On top of a planting robot's mast, two uprights hold the pin from which the feed cylinder's rod hangs. The cylinder's barrel rises between them as the auger is lifted.

Datum: the pin's axis.

- The pin is 20 mm in diameter and lies across the robot.
- The mast's head plate is 316 mm below.
- The uprights' inner faces stand 76 mm apart, which leaves room for barrel and rod eye.
- A spacer ring, 30 mm outside, 22 mm in bore and 27 mm long, is welded round the hole on each inner face. The two keep the rod eye within 3 mm of the pin's middle.
- A strap ties their front edges together 55 mm below the pin.
- The front edge of a sheet cover is 43 mm behind the pin.
- The cylinder pulls the pin down with up to 5.7 kN and pushes it up with 1.3 kN, half on each upright.
- The pin must stay square to the rod and come out for service.

40 uprights are needed a year. They stand in the open.

Each upright is a short column under 2.9 kN, so buckling matters more than plain stress.

A 58 x 10 mm strip of S355, standing free with only its foot held, buckles at π² x 210,000 x 4,833 / (4 x 316²) = 25 kN. That is more than eight times the load, before the strap helps.

The pin presses on 20 x 10 mm with 14 MPa, low enough for a plain hole without a bush. The top is a half circle of 29 mm radius about the pin, which leaves 19 mm of steel round the hole and 14 mm to the cover. The sides run straight down to the head plate, so the whole 58 mm width is there to weld.

The plate is laser-cut with the hole at 18 mm, not at the finished 20 mm that the program draws, so that there is steel left to ream. The hole is bored and reamed to 20 mm in line through both uprights after welding, because weld shrinkage would otherwise tilt the pin.

CAD program (CadQuery, mm):

```python
"""Mast upright."""

import cadquery as cq

PIN_D = 20
DECK_Z = 1105
FEED_PIN_Z = 1421
UPRIGHT_W = 58
UPRIGHT_T = 10


def round_topped(width, height, thick):
    """A lug whose pin hole lies at the origin."""
    return (
        cq.Workplane("XY")
        .moveTo(-width / 2, -height)
        .lineTo(width / 2, -height)
        .lineTo(width / 2, 0)
        .threePointArc((0, width / 2), (-width / 2, 0))
        .close()
        .moveTo(0, 0)
        .circle(PIN_D / 2)
        .extrude(thick / 2, both=True)
    )


result = round_topped(UPRIGHT_W, FEED_PIN_Z - DECK_Z, UPRIGHT_T)
```
